Two small gongs hang side by side in a prayer machine, 98 mm between centres, and must ring clearly when a domed steel striker hits them from behind at about 1 m/s, with an effective mass of about 11 g. Each hangs on two rings of 1.6 mm wire, 18.8 mm inside and 26 mm apart, from 2.2 mm holes in an upright rail 3 mm thick. Taking those holes as datum, the rail's lower edge is 6 mm below, the striker hits 51 mm below, and a cover lies 93.7 mm below. The gongs are in full view beside a shrine, and 3,000 are needed a year.

The gong has to be much heavier than the hammer, so that the striker is thrown back and leaves it free to ring. A brass disc 72 mm across and 2.5 mm thick weighs 87 g, about eight times the hammer's 11 g.

That diameter leaves 26 mm between the two gongs. The top edge hangs 4.5 mm below the rail, and the striker lands about 4 mm below the centre.

The two 2.2 mm holes lie 25.7 mm above the centre and 13 mm to each side. The rings hang straight there, and 6 mm of brass remains between hole and rim.

A flat disc needs no forming, so it is laser cut from sheet and needs no die. It is tumbled to take off the burr where the rings rub, then polished and left unpainted, because paint would damp it and hide the brass.

CAD program (build123d, mm):

```python
"""Gong, drawn lying flat. The origin is the centre of its front face; as it hangs, +x is up and +z points back to the striker.

GONG_Z and RAIL_Z are the heights of the gong's centre and of the rail's holes above the machine's foot, so the holes lie 46.5 above the origin.
"""

import math
from build123d import *

BASE = (Align.CENTER, Align.CENTER, Align.MIN)
GONG_Z = 151
GONG_D = 72
GONG_T = 2.5
RAIL_Z = 197.5
RAIL_T = 3
RING_R, RING_WIRE, RING_HOLE, RING_APART = 10.2, 1.6, 2.2, 13
RING_Z = RAIL_Z - RING_HOLE / 2 - math.sqrt((RING_R - RING_WIRE / 2) ** 2 - (RAIL_T / 2) ** 2)
GONG_HOLE_Z = RING_Z - RING_HOLE / 2 - math.sqrt((RING_R - RING_WIRE / 2) ** 2 - (GONG_T / 2) ** 2)

with BuildPart() as gong:
    Cylinder(GONG_D / 2, GONG_T, align=BASE)
    with Locations(*[(GONG_HOLE_Z - GONG_Z, way * RING_APART) for way in (1, -1)]):
        Hole(RING_HOLE / 2)

result = gong.part
```
